A toy aircraft's tilting camera needs the rear half of its housing. Coordinates start at the tilt axis: x across, y up, z toward the lens. The front half ends at z −6 with a 33 × 29 mm outline, 2.6 mm corners and a 0.9 mm wall. Its two bosses at (11.8, −9.6) and (−11.8, 9.6) carry the circuit board, whose rear face is at z 2.7, and take 1.4 × 5 mm tapping screws from behind. The board gives off about 1 W. Three thin wires leave to the rear at (10.8, 6.2) through a rubber grommet made for a 3.8 mm hole in a wall of 0.8 to 1 mm. As the camera tilts 40° down, nothing may swing farther than 21.6 mm from the axis. 100,000 a year.

The part is a shallow ABS tray, moulded with the front's 0.9 mm wall, which also suits the grommet. It runs back to z −15, and its rear edge is rounded to 2.2 mm, which keeps the swing to about 20 mm.

Two hollow posts run forward from the rear wall to z 2.7 and press the board onto the front's bosses. The same two screws thus close the housing and clamp the board. Their heads sit deep in the posts, 0.9 mm behind the board, so a 5 mm screw still gets 3.3 mm into the boss.

Four small tabs reach 1.2 mm into the front half with 0.12 mm of play and line up the walls. Four slots, 14 × 1.3 mm, let the board's heat out of the rear wall. Posts, wells, tabs and slots all lie along z, so the mould opens straight, parted at the rim.

The part in build123d (millimetres):

```python
"""Camera back. Its two posts press the board onto the front's bosses"""

import math
from build123d import *

WALL, RIB, DRAFT = 0.9, 0.9, 0.6
SMALL_CLEAR = 1.6
SMALL_WELL = 2.9
BOARD_T = 0.8
CASE_W = 33
CASE_H = 29
CASE_ROUND = 2
CASE_SPLIT = -6
CASE_BACK = -15
CASE_WALL = 0.9
CAM_BOARD_FACE = 3.5
CAM_SCREWS = ((11.8, -9.6), (-11.8, 9.6))
CAM_LEAD_HOLE_AT = (10.8, 6.2)
CAM_LEAD_HOLE_D = 3.8


def slope(degrees):
    return math.tan(math.radians(degrees))


def post(d, root, tip, at=(0, 0), draft=DRAFT):
    """An upright boss or core pin: d across at its tip, wider toward its root by the draft."""
    h, plane = abs(tip - root), Plane((*at, root), x_dir=(0.6, 0.8, 0), z_dir=(0, 0, tip - root))
    return Solid.make_cone(d / 2 + h * slope(draft), d / 2, h, plane) if draft else Solid.make_cylinder(d / 2, h, plane)


def hole(d, z0, z1, at=(0, 0)):
    return post(d, z0, z1, at, draft=0)


def rib(x0, x1, y0, y1, root, tip, draft=0.5):
    """An upright rib or pad: that size at its tip, wider toward its root by the draft."""
    outline = lambda z, e: Wire.make_polygon([(x0 - e, y0 - e, z), (x1 + e, y0 - e, z), (x1 + e, y1 + e, z), (x0 - e, y1 + e, z)])
    return Solid.make_loft([outline(root, abs(tip - root) * slope(draft)), outline(tip, 0)], ruled=True)


def block(x0, x1, y0, y1, z0, z1):
    return Solid.make_box(abs(x1 - x0), abs(y1 - y0), abs(z1 - z0), Plane((min(x0, x1), min(y0, y1), min(z0, z1))))


def case(inset, end):
    """One half of the camera's body, from the split to its end; with inset, the room inside."""
    way = 1 if end > CASE_SPLIT else -1
    with BuildPart() as p:
        with BuildSketch(Plane.XY.offset(CASE_SPLIT)):
            RectangleRounded(CASE_W - 2 * inset, CASE_H - 2 * inset, CASE_ROUND + 0.6 - inset)
        extrude(amount=abs(end - CASE_SPLIT) - inset, dir=(0, 0, way), taper=1)
        if way < 0 or not inset:
            fillet(p.edges().group_by(Axis.Z)[-1 if way > 0 else 0], 0.5 if way > 0 else 2.2 - inset)
    return p.part


def camera_wells(more=0):
    return [post(SMALL_WELL + 0.2 + 2 * more, CASE_BACK - 1, CAM_BOARD_FACE - BOARD_T - WALL + more, at) for at in CAM_SCREWS]


with BuildPart() as room:
    add(case(CASE_WALL, CASE_BACK))
    add([post(SMALL_WELL + 2, CASE_BACK, CAM_BOARD_FACE - BOARD_T, at) for at in CAM_SCREWS], mode=Mode.SUBTRACT)
    for s in (-1, 1):
        add([rib(-RIB / 2, RIB / 2, *sorted((s * (CASE_H / 2 - CASE_WALL - 1.6), s * CASE_H)), CASE_BACK, CASE_SPLIT + 1),
             rib(*sorted((s * (CASE_W / 2 - CASE_WALL - 1.6), s * CASE_W)), s * 5 - RIB / 2, s * 5 + RIB / 2, CASE_BACK, CASE_SPLIT + 1)], mode=Mode.SUBTRACT)
with BuildPart() as p:
    add(case(0, CASE_BACK))
    add(room.part, mode=Mode.SUBTRACT)
    add([post(SMALL_WELL + 2, CASE_SPLIT, CAM_BOARD_FACE - BOARD_T, at) for at in CAM_SCREWS])
    for s in (-1, 1):
        add([block(-RIB / 2, RIB / 2, s * (CASE_H / 2 - CASE_WALL - 1.6), s * (CASE_H / 2 - CASE_WALL - 0.12), CASE_SPLIT, CASE_SPLIT + 1.2),
             block(s * (CASE_W / 2 - CASE_WALL - 1.6), s * (CASE_W / 2 - CASE_WALL - 0.12), s * 5 - RIB / 2, s * 5 + RIB / 2, CASE_SPLIT, CASE_SPLIT + 1.2)])
    add(camera_wells() + [hole(SMALL_CLEAR, 0, CAM_BOARD_FACE, at) for at in CAM_SCREWS] + [hole(CAM_LEAD_HOLE_D, CASE_BACK - 1, CASE_BACK + 2, CAM_LEAD_HOLE_AT)], mode=Mode.SUBTRACT)
    with BuildSketch(Plane.XY.offset(CASE_BACK)):
        with GridLocations(1, 3, 1, 4):
            SlotOverall(14, 1.3)
    extrude(amount=CASE_WALL, mode=Mode.SUBTRACT)

result = p.part
```
